- The platform that carries a wafer-handling arm and moves it up and down by 20 mm.
- Datum: the arm's shoulder axis, top face.
- Shoulder drive: flange 60 square on top, M4 screws on a 49.5 mm square; its body, 56 across, hangs down through the shelf.
- Guide slide: an upright plate below, 60 wide and 12 thick, centred at y -40, with M4 threads in its top edge at x ±18.
- Ball nut: flange against the underside at (-55, -20), for an 8 mm screw that passes through; M3 screws at ±5.75 in x and ±10 in y.
- Loads: up to 900 N at the nut if the arm jams; about 3 N m of tilt from the arm.
- Clean room; 60 a year.

Three neighbours meet here, and what counts is that their axes agree. A single plate of 6061, 105 x 81 x 12, with all holes milled in one set-up, sets the holes true to each other. Only the shoulder is centred by its bore, though: the slide's screws have 0.25 of play each way and the nut's 0.2. Both stay loose until the lift has been run to its lowest point, where the screw is stiffest and brings the nut into line; then they are tightened.

The nut sits beside the slide, so a jam bends the plate between them: 900 N over the 25 mm to the slide's edge is 22.5 N m. Across the full width that is about 12 MPa, and 23 if only half of it works.

The shoulder's body gets a bore of 56.1, which centres it. The M4 heads over the slide are sunk, and at y -40 they stay clear of the drive's flange, which ends at -30. The nut's screws come from below into M3 threads, so their heads take no room under the arm. Anodising keeps the surface from shedding.

The model, in build123d:

```python
"""Arm shelf."""

from math import cos, radians, sin
from build123d import *

WAYS = {"+X": (1, 0, 0), "-X": (-1, 0, 0), "+Y": (0, 1, 0), "-Y": (0, -1, 0), "+Z": (0, 0, 1), "-Z": (0, 0, -1)}
TURNS = {"+X": (0, 90, 0), "-X": (0, -90, 0), "+Y": (-90, 0, 0), "-Y": (90, 0, 0), "+Z": (0, 0, 0), "-Z": (180, 0, 0)}
CENTRE = [(0, 0)]
CUT = Mode.SUBTRACT


def both(half, middle=0):
    return middle - half, middle + half


def grid(us, vs):
    return [(u, v) for u in us for v in vs]


def square(side, centre=(0, 0)):
    return grid(both(side / 2, centre[0]), both(side / 2, centre[1]))


def polar(radius, angle, centre=(0, 0)):
    return centre[0] + radius * cos(radians(angle)), centre[1] + radius * sin(radians(angle))


def bolt_circle(d, count, start=0, centre=(0, 0)):
    return [polar(d / 2, start + 360 * i / count, centre) for i in range(count)]


def around(centres, pattern):
    return [(a + u, b + v) for a, b in centres for u, v in pattern]


def spot(axis, level, u, v):
    """A point at a level along an axis. Across X, u and v are y and z; across Y, x and z; across Z, x and y."""
    return {"X": (level, u, v), "Y": (u, level, v), "Z": (u, v, level)}[axis]


def facing(way, level, points=CENTRE):
    """Places whose z looks that way, as a screw's head does."""
    return [Location(spot(way[1], level, *p), TURNS[way]) for p in points]


def seat(origin, x, z):
    """A place whose x and z look the ways named."""
    return Plane(origin, x_dir=WAYS[x], z_dir=WAYS[z]).location


def within(frames, places):
    """The same places in each of one or several frames."""
    frames, places = (v if isinstance(v, list) else [v] for v in (frames, places))
    return [frame * place for frame in frames for place in places]


CLEAR = {2: 2.4, 2.5: 2.9, 3: 3.4, 4: 4.5, 5: 5.5, 6: 6.6, 8: 9, 10: 11}
COUNTERBORE = {3: 6, 4: 8, 5: 10, 6: 11, 8: 15}
LOADER_X = 279
GUIDES = {15: {"rail": (15, 12.5), "pitch": 60, "m": 4, "sunk": 5.3, "block": (56, 34), "under": 4.5, "high": 24, "holes": square(26), "deep": 6},
          12: {"rail": (12, 8), "pitch": 25, "m": 3, "sunk": 4.5, "block": (45, 27), "under": 3, "high": 13, "holes": square(20), "deep": 3.5},  # as MGN12H
          9: {"rail": (9, 6.5), "pitch": 20, "m": 3, "sunk": 3.5, "block": (29, 20), "under": 2, "high": 10, "holes": grid(both(5), both(7.5)), "deep": 3}}  # as MGN9C
BALL_NUTS = {8: {"lead": 2, "body": 16, "long": 26, "flange": (29, 20), "holes": grid(both(5.75), both(10))},
             12: {"lead": 20, "body": 20, "long": 40, "flange": (37, 24), "holes": grid(both(7.25), both(12.5))}}


def plan(places, pattern, origin=Pos(0, 0, 0)):
    """Where a hole pattern of parts at those places lies, seen from above, about an origin."""
    return [(round(p.position.X, 4), round(p.position.Y, 4)) for p in within(within(origin.inverse(), places), facing("+Z", 0, pattern))]


PLATE_T = 12
SLIDE_SCREWS = grid(both(18), [0])
SLIDE_OUT = GUIDES[15]["high"] + PLATE_T / 2  # from a wall's face to the middle of its slide
ARM_WALL_Y = 100
SHELF_TOP = 1013
ARM_SCREW = (-55, 150)
ARM_NUT = seat((LOADER_X + ARM_SCREW[0], ARM_SCREW[1], SHELF_TOP - PLATE_T), "+X", "-Z")
ACTUATORS = {11: {"flange": 60, "body": 56, "holes": square(49.5), "m": 4, "output": 44, "circle": bolt_circle(33, 6, 30)},
             8: {"flange": 50, "body": 46, "holes": square(41), "m": 3, "output": 34, "circle": bolt_circle(25.5, 6, 30)}}
SHOULDER_Y = 170
SHOULDER_CASE = Pos(LOADER_X, SHOULDER_Y, SHELF_TOP)


def raise_sketch(sketch, axis, span, mode):
    low, high = sorted(span)
    plane = {"X": Plane.YZ.offset(low), "Y": Plane.XZ.offset(-low), "Z": Plane.XY.offset(low)}[axis]
    extrude(plane * sketch, amount=high - low, dir=WAYS["+" + axis], mode=mode)


def pads(size, axis, span, points=CENTRE, r=0, mode=Mode.ADD):
    """Rectangles with corner radius r, centred on the points and extruded."""
    with BuildSketch(mode=Mode.PRIVATE) as sketch:
        with Locations(*points):
            RectangleRounded(*size, r) if r else Rectangle(*size)
    raise_sketch(sketch.sketch, axis, span, mode)


def block(xs, ys, zs, r=0, axis="Z", mode=Mode.ADD):
    """A box between limits; its edges along the axis have radius r."""
    span, us, vs = {"X": (xs, ys, zs), "Y": (ys, xs, zs), "Z": (zs, xs, ys)}[axis]
    pads((abs(us[1] - us[0]), abs(vs[1] - vs[0])), axis, span, [(sum(us) / 2, sum(vs) / 2)], r, mode)


def boss(d, axis, span, points=CENTRE, mode=Mode.ADD):
    with BuildSketch(mode=Mode.PRIVATE) as sketch:
        with Locations(*points):
            Circle(d / 2)
    raise_sketch(sketch.sketch, axis, span, mode)


def drill(d, axis, span, points=CENTRE):
    boss(d, axis, span, points, CUT)


def counterbore(m, axis, span, points, depth=None):
    """Holes for cap screws whose heads sink in at the first end of the span."""
    drill(CLEAR[m], axis, span, points)
    drill(COUNTERBORE[m], axis, (span[0], span[0] + (depth or m + 0.5) * (1 if span[1] > span[0] else -1)), points)


def actuator_seat(size, span, centre):
    drill(ACTUATORS[size]["body"] + 0.1, "Z", span, [centre])
    drill(ACTUATORS[size]["m"], "Z", span, around([centre], ACTUATORS[size]["holes"]))


span, slide = (0, -PLATE_T), ARM_WALL_Y + SLIDE_OUT - SHOULDER_Y
with BuildPart() as shelf:
    block((ARM_SCREW[0] - 15, 35), (slide - PLATE_T / 2, 35), span, r=4)
    actuator_seat(11, span, (0, 0))
    counterbore(4, "Z", span, around([(0, slide)], SLIDE_SCREWS))
    drill(9, "Z", span, plan(ARM_NUT, CENTRE, SHOULDER_CASE))
    drill(3, "Z", span, plan(ARM_NUT, BALL_NUTS[8]["holes"], SHOULDER_CASE))

result = shelf.part
```
